Guide rails of a welding-robot track need a cover against spatter and grinding dust. Covers follow each other every 1,000 mm along both sides, 1,200 a year.

Datum: x from the cover's middle, y outward from the track's middle, z from the floor.
- It rests on steel straps at x = -445, 0 and 445. Their top face is at z = 290.5 as far out as y = 429, then slopes at 45° to an outer face at y = 468.5.
- M5 threads in the straps: on top at y = 385 (outer two straps), on the outer face at z = 210 (all three).
- The rail to be covered lies between y = 353 and 387.
- Parts on the moving carriage stand up through the track's open middle, at the cover's height as far out as y = 333. The carriage's plate runs under covers and straps, its top at z = 272. The drive's motor and cables pass over the rear covers, from about z = 328 up.
- The straps' lower bend, at z = 176, should be hidden.
- People may step on it; the straps carry the 1,000 N. It is lifted off by hand for service.

The straps carry a foot that stands over them, but between them the sheet carries it alone. So the cover is 3 mm S355, laser-cut, brushed and powder-coated; the last paragraph gives the sum. Two bends of 45° follow the straps and need no special tool.

The inner edge is at y = 340. That leaves 7 mm to the moving parts and still overlaps the rail by 13 mm. The outer side hangs down to z = 170, below the straps' bend.

Each cover is 998 mm long, so neighbours keep a 2 mm seam. Five 6 mm holes give the M5 screws some play for lining the covers up.

The cut rim is broken by 0.25 mm, since hands lift it off for service. The weak place is the free inner edge midway between straps, and there a heel decides the sheet. 1,000 N at 60 mm from the bend, spread over some 180 mm of sheet, give 60,000 / (180 × 3² / 6) = 222 N/mm², while S355 yields at 355. In 1.5 mm DC01 the same heel gives 890 N/mm² against 280 at most, and the sheet folds down toward the carriage's plate, which passes 18.5 mm below it. The inside follows the straps, so the thickness lies outward, up to z = 293.5 and out to y = 471.5. That leaves 34 mm under the drive's motor and cables. A cover weighs 5.3 kg, which still lifts off by hand.

The part in CadQuery (millimetres):

```python
"""Rail hood."""

import math
import cadquery as cq

SHEET = 3  # S355, which carries a heel between the straps
SEAM = 2
HAND_BREAK = 0.25
# Outer sizes; top, side and facet put the sheet's inside on the straps
HOOD_PITCH, HOOD_IN, HOOD_OUT, HOOD_TOP, HOOD_FACET, HOOD_HEM, HOOD_R = 1000, 340, 471.5, 293.5, 40.87, 170, 10
HOOD_SCREW_Y, HOOD_SCREW_Z = 385, 210
STRAP_INSET = 55
STRAP_XS = [STRAP_INSET - HOOD_PITCH / 2, 0, HOOD_PITCH / 2 - STRAP_INSET]


def hood_line(depth):
    """The two corners of the hood's facet, so far under its outer face."""
    slip = depth * math.tan(math.pi / 8)
    return [(HOOD_OUT - HOOD_FACET - slip, HOOD_TOP - depth), (HOOD_OUT - depth, HOOD_TOP - HOOD_FACET - slip)]


def break_rim(sheet):
    """Chamfers the cut rim of a sheet that is folded along x: its two ends and its two narrow sides."""
    return sheet.faces("|X or <Y or <Z").edges().chamfer(HAND_BREAK)


def make_rail_hood():
    outer = [(HOOD_IN, HOOD_TOP), *hood_line(0), (HOOD_OUT, HOOD_HEM)]
    inner = [(HOOD_IN, HOOD_TOP - SHEET), *hood_line(SHEET), (HOOD_OUT - SHEET, HOOD_HEM)]
    hood = (
        cq.Workplane("YZ")
        .polyline(outer + inner[::-1])
        .close()
        .extrude((HOOD_PITCH - SEAM) / 2, both=True)
    )
    for depth, radius in [(0, HOOD_R + SHEET), (SHEET, HOOD_R)]:
        for y, z in hood_line(depth):
            hood = hood.edges(cq.selectors.NearestToPointSelector((0, y, z))).fillet(radius)
    hood = break_rim(hood)

    top_holes = (
        cq.Workplane("XY", origin=(0, 0, HOOD_TOP))
        .pushPoints([(x, HOOD_SCREW_Y) for x in STRAP_XS if x])
        .circle(6 / 2)
        .extrude(-SHEET)
    )
    side_holes = (
        cq.Workplane("XZ", origin=(0, HOOD_OUT, 0))
        .pushPoints([(x, HOOD_SCREW_Z) for x in STRAP_XS])
        .circle(6 / 2)
        .extrude(SHEET)
    )
    return hood.cut(top_holes).cut(side_holes)


result = make_rail_hood()
```
